The power connector's housing stands on top of a servo motor's frame, and the joint must keep out water jets and oil mist (IP65). Design the seal.

Datum: the connector's axis on the frame's milled top, y rearward. The housing's foot is 42 wide. Its rear edge is at y 22, and its front is an arc of radius 75 that reaches y -33. Along front and rear a 1 mm land stands on the bare metal as the earth path, so it must stay clear. Between the lands the gap is 1.15, and the foot's wall is 3.3 wide. Four M3 screws pass through on a 31.75 square in 3.4 holes, in bosses of radius 3.4 on the wall's inner side. Inside, an 18.2 × 5.6 plug passes at y 13.6 through a window in the frame's top, 22 wide from y 9 to 17.5, and a cable lug, 8 mm wide at its eye and 4.2 at its end, runs from x 9.5, y 0 forward to y -14. 6,000 a year, up to 95 °C.

Oil mist rules out ordinary rubber, and nitrile stands both oil and 95 °C. The joint is flat, so a piece cut from sheet on a steel-rule die is enough.

The sheet is 1.5 thick in a gap of 1.15, a squeeze of 23%. A sheet that comes 0.15 thin is still squeezed by 15%. The lands stop the foot, so tightening the screws harder can't crush it.

The outline follows the foot but stays 0.2 away from both lands, so that rubber never gets under the earth path. The web is 3.3 wide all round, the same as the foot's wall, and about as much is left round each screw hole. Toward the inside the foot's bosses squeeze only 1.7 of that, which is still more than the sheet's thickness. The middle is one large opening. It ends at y 17.5, behind the plug and level with the window's rear edge, so that the whole web lies on metal. By one front screw the web just touches the end of the lug's barrel, by some 0.2, and the rubber gives way there.

CAD program (build123d, mm):

```python
"""Pedestal gasket."""

from build123d import *

CLEARANCE = {3: 3.4, 4: 4.5, 5: 5.5}
PEDESTAL_W, PEDESTAL_REAR, PEDESTAL_EDGE, NOSE_R = 42, 22, 1.5, 75
NOSE = (33, 31.8, 29.3)  # ahead of the receptacle's axis at foot, middle and top
GASKET_WEB = 3.3
FOOT_GASKET_T = 1.5
LAND_W, LAND_PLAY = 1, 0.2  # at nose and rear the foot stands on the bare frame: its earth, and the gasket's stop
POWER = dict(flange=41, holes=31.75, thread=34.9, bore=30.8, back=27, pin=2.4, cup=3.6, tip=19.5)  # 1 3/8-18 UNEF, insert 22-23


def square(side):
    return [(sx * side / 2, sy * side / 2) for sx in (1, -1) for sy in (1, -1)]


def pedestal_outline(inset=0):
    """The foot, about the receptacle's axis; y is rearward."""
    with BuildSketch() as outline:
        with Locations((0, PEDESTAL_REAR - inset)):
            Rectangle(PEDESTAL_W - 2 * inset, NOSE_R, align=(Align.CENTER, Align.MAX))
        with Locations((0, NOSE_R - NOSE[0])):
            Circle(NOSE_R - inset, mode=Mode.INTERSECT)
        fillet(outline.vertices(), PEDESTAL_EDGE)
    return outline.sketch


def pedestal_opening(wall, boss):
    """The gasket's opening: the outline less the web and the rubber round four screws"""
    post, long = POWER["holes"] / 2, 6 * boss
    with BuildSketch() as opening:
        add(pedestal_outline(wall))
        add(between_lands(LAND_PLAY + wall), mode=Mode.INTERSECT)
        for side in (1, -1):
            with Locations((side * (post - boss + long / 2), -post)):
                SlotOverall(long, 2 * boss, mode=Mode.SUBTRACT)
            with Locations((side * (post - boss + long / 2), post - boss + long / 2)):
                RectangleRounded(long, long, boss, mode=Mode.SUBTRACT)
    return opening.sketch


def between_lands(inset):
    with BuildSketch() as band:
        with Locations((0, PEDESTAL_REAR - LAND_W - inset)):
            Rectangle(2 * PEDESTAL_W, NOSE_R, align=(Align.CENTER, Align.MAX))
        with Locations((0, NOSE_R - NOSE[0])):
            Circle(NOSE_R - LAND_W - inset, mode=Mode.INTERSECT)
    return band.sketch


with BuildPart() as gasket:
    with BuildSketch():
        add(pedestal_outline())
        add(between_lands(LAND_PLAY), mode=Mode.INTERSECT)
        add(pedestal_opening(GASKET_WEB, CLEARANCE[3] / 2 + GASKET_WEB), mode=Mode.SUBTRACT)
        with Locations(square(POWER["holes"])):
            Circle(CLEARANCE[3] / 2, mode=Mode.SUBTRACT)
    extrude(amount=FOOT_GASKET_T)

result = gasket.part
```
